- The long member of a rehabilitation robot's forearm, between the elbow fitting and the wrist fitting.
- Datum: elbow axis, distances along the forearm.
- Elbow fitting: shoulder at 44, then a spigot Ø21.8 and 24 long pointing to the wrist.
- Wrist fitting: shoulder at 324, with the same spigot pointing back.
- A 3 mm pin crosses the middle of each spigot, parallel to the elbow axis, pressed into a hole reamed Ø2.98 there. Tube and spigot are drilled together, once bonded in their jig.
- A 3.2 mm cable lies inside in loose waves about 19 wide, to give slack as the wrist moves.
- Worst load: 80 N sideways at the patient's hand, 461 beyond the elbow shoulder, so 37 N·m there.
- The patient moves this mass, so it must be light.
- Wiped clean daily. 20 a year.

A round tube suits this load, since the push can come from any side and the cable needs the inside. Standard 6061 tube, 25 mm outside with a 1.5 mm wall, has a Ø22 bore. That leaves 0.2 mm on the spigots' diameter for adhesive and room for the cable's waves.

Its section modulus is 614 mm³, so 37 N·m gives 60 MPa away from the pin holes, well under the alloy's yield. It weighs about 84 g. At 20 a year, stock tube needs only a saw, a drill and a 3 mm reamer.

It is cut to 280 mm, the distance between the shoulders, so it butts on both and its cut length sets the forearm's length. A Ø3 hole crosses it 12 mm from each end, in the middle of each spigot, for a pin that backs up the bond. It is drilled through tube and spigot together in the bonding jig, before reaming, as holes drilled apart would not line up closely enough for the pin. Anodising protects the surface.

The part in CadQuery (millimetres):

```python
"""Forearm tube."""

import cadquery as cq

LINK = 350
FORE_D = 25
TUBE_WALL = 1.5
FORK_END = 44
EYE_END = 26
SPIGOT = 24
PIN_D = 3

FORE_TUBE_PINS = [(x, 0) for x in (FORK_END + SPIGOT / 2, LINK - EYE_END - SPIGOT / 2)]

d = FORE_D
start = FORK_END
end = LINK - EYE_END
pins = FORE_TUBE_PINS

tube = (
    cq.Workplane("YZ")
    .workplane(offset=start)
    .circle(d / 2)
    .circle(d / 2 - TUBE_WALL)
    .extrude(end - start)
)
pin_holes = cq.Workplane("XY").pushPoints(pins).circle(PIN_D / 2).extrude(d, both=True)

result = tube.cut(pin_holes)
```
